This part seals a die-cast aluminium vacuum pump to a cylinder head. Measure from the pump's 45 mm pilot, seen from the pump's side. M8 bolts pass through 8.5 mm holes at (−26.5, 55.6), (38.0, 51.6) and (−37.5, −79.8) mm. The flange has a sealing land from 36.3 to 40 mm radius, and lugs of 8 mm radius round the bolts. Oil at 5 bar and 150 °C crosses the joint at 30 mm radius, 50°, through a 5.5 mm mouth on a pad 11 mm wide. Air and oil return through an opening from 27 to 35 mm radius, 95° to 245°, which must stay clear.

The bolts stand well outside the land, and the pump's floor must not bow: keep the sealing load round the hub below about 5 kN. The part must stay on the pump until it is bolted up. We need 300,000 a year.

The bolts cannot press hard on a ring that lies 24 to 50 mm inside them without bending the lugs, so the seal has to be a soft spring. I use hard 301 strip, 0.15 mm thick, with embossed beads 0.15 mm high. Strip twice as thick would be about eight times as stiff.

One bead, 3 mm wide, runs at 38 mm radius in the middle of the land. Another, 2 mm wide, rings the oil hole at 4 mm radius. Both point toward the engine. A PTFE skin fills the roughness of the faces. I estimate about 4 kN on the hub's bead, still to be measured.

The bolt holes are 9 mm and the oil hole 4 mm, inside its bead. An 8 mm wide curved window leaves the return open. Three claws, 3 mm wide, reach 0.3 mm inside the pilot's radius and grip it. The strip is blanked, embossed, then trimmed and pierced, so that the beads do not distort the holes.

The model, in FreeCAD:

```python
"""Gasket. Thin hard strip with a bead round the hub and one round the oil hole; they give as springs, so the lugs seat without bowing the housing. z = 0 is the pump's side. The pilot's axis stands at ROTOR_AT, 17.5 mm from the origin."""

from math import acos, atan2, cos, degrees, radians, sin
import FreeCAD as App
import Part
from FreeCAD import Vector


def polar(r, angle):
    return Vector(r * cos(radians(angle)), r * sin(radians(angle)), 0)


DOWN = Vector(0, 0, -1)
OFFSET = 17.5
SEAL_ANGLE = 85  # direction from the origin to the pilot's axis
ROTOR_AT = polar(OFFSET, SEAL_ANGLE)
LUG_R = 8.5
LUG_HOLE = 8.5
LUGS = [(Vector(-25, 73, 0), Vector(-20.5, 41, 0)), (Vector(39.5, 69, 0), Vector(31, 30, 0))]  # hole, root
LUGS += [(polar(72, 240), Vector(-14, -10, 0))]  # third lug
ROOT_R = 12
RING_R = 40.5
PILOT_D = 45
OIL_ANGLE = 50
OIL_INLET_R = 30
OIL_MOUTH_D = 5.5
OIL_INLET_AT = ROTOR_AT + polar(OIL_INLET_R, OIL_ANGLE)
REED_SCREW_ANGLE = SEAL_ANGLE + 10
GASKET_T, GASKET_RIM = 0.15, 1
GASKET_TAB = [(-22, 69), (-15, 69), (-10, 73.5), (-11.5, 79), (-22, 81)]
GASKET_HOLES = [(hole, LUG_HOLE + 0.5) for hole, _ in LUGS] + [(OIL_INLET_AT, OIL_MOUTH_D - 1.5)]
GASKET_BEADS, GASKET_BEAD_H = [(ROTOR_AT, 38, 3), (OIL_INLET_AT, 4, 2)], 0.15  # middle, radius and width
CLAW_ANGLES, CLAW_W, CLAW_L, CLAW_GRIP = (0, 120, 240), 3, 2, 0.3  # they hold it on the pilot until it is bolted
WINDOW_R, WINDOW_ARC, WINDOW_W = 31, 150, 8  # for the outlet


def plate(wire):
    """The inside of a flat wire, as thick as the gasket."""
    return Part.Face(wire).extrude(DOWN * GASKET_T)


def upright_edges(shape):
    """The edges that run through the thickness of a plate."""
    return [edge for edge in shape.Edges if abs(edge.CenterOfMass.z + GASKET_T / 2) < 0.01]


def strap(a, ra, b, rb):
    """Two circles and their common tangents."""
    way, spread = degrees(atan2((b - a).y, (b - a).x)), degrees(acos((ra - rb) / (b - a).Length))
    p, q, r, s = a + polar(ra, way - spread), b + polar(rb, way - spread), b + polar(rb, way + spread), a + polar(ra, way + spread)
    curves = [
        Part.LineSegment(p, q),
        Part.Arc(q, b + polar(rb, way), r),
        Part.LineSegment(r, s),
        Part.Arc(s, a - polar(ra, way), p),
    ]
    return plate(Part.Wire([curve.toShape() for curve in curves]))


def gasket_outline():
    ring_r = RING_R - GASKET_RIM / 2
    body = Part.makeCylinder(ring_r, GASKET_T, ROTOR_AT, DOWN)
    for hole, root in LUGS:
        body = body.fuse(strap(hole, LUG_R + GASKET_RIM, root, ROOT_R + GASKET_RIM))
    body = body.removeSplitter()

    def beside_lug(edge):
        """Whether an edge is on the ring, but is not its seam."""
        at = edge.CenterOfMass - ROTOR_AT
        return abs(at.Length - ring_r) < 0.01 and abs(at.y) > 1

    body = body.makeFillet(3, [edge for edge in upright_edges(body) if beside_lug(edge)])
    tab = Part.makePolygon([Vector(x, y, 0) for x, y in GASKET_TAB + GASKET_TAB[:1]])
    body = body.fuse(plate(tab)).removeSplitter()
    tab_corners = App.BoundBox(-20, 69, -1, -9, 82, 1)
    return body.makeFillet(1.5, [edge for edge in upright_edges(body) if tab_corners.isInside(edge.CenterOfMass)])


def gasket_window():
    start, end = REED_SCREW_ANGLE, REED_SCREW_ANGLE + WINDOW_ARC
    middle = (start + end) / 2
    inner, outer = WINDOW_R - WINDOW_W / 2, WINDOW_R + WINDOW_W / 2
    first = polar(outer, start)
    arcs = [
        Part.Arc(first, polar(outer, middle), polar(outer, end)),
        Part.Arc(polar(outer, end), polar(WINDOW_R, end) + polar(WINDOW_W / 2, end + 90), polar(inner, end)),
        Part.Arc(polar(inner, end), polar(inner, middle), polar(inner, start)),
        Part.Arc(polar(inner, start), polar(WINDOW_R, start) + polar(WINDOW_W / 2, start - 90), first),
    ]
    return plate(Part.Wire([arc.toShape() for arc in arcs])).translated(ROTOR_AT)


def gasket_bore():
    r = PILOT_D / 2 - CLAW_GRIP
    bore = Part.makeCylinder(r + CLAW_L, GASKET_T, DOWN * GASKET_T)
    claw = Part.makeBox(2 * CLAW_L, CLAW_W, GASKET_T, Vector(r, -CLAW_W / 2, -GASKET_T))
    for angle in CLAW_ANGLES:
        bore = bore.cut(claw.rotated(Vector(0, 0, 0), Vector(0, 0, 1), angle))
    return bore.makeFillet(0.3, upright_edges(bore)).translated(ROTOR_AT)


def gasket_beads(z):
    """The ridges of the beads, which point from the plane at z toward the engine."""
    beads = []
    for at, r, w in GASKET_BEADS:
        base = at + Vector(0, 0, z)
        outside = Part.makeCone(r + w / 2, r + w / 8, GASKET_BEAD_H, base, DOWN)
        inside = Part.makeCone(r - w / 2, r - w / 8, GASKET_BEAD_H, base, DOWN)
        beads.append(outside.cut(inside))
    return beads


gasket = gasket_outline().cut(gasket_window()).cut(gasket_bore())
for at, d in GASKET_HOLES:
    gasket = gasket.cut(Part.makeCylinder(d / 2, GASKET_T, at, DOWN))
for bead in gasket_beads(-GASKET_T):
    gasket = gasket.fuse(bead)
for bead in gasket_beads(0):
    gasket = gasket.cut(bead)

result = gasket
Part.show(result)
```
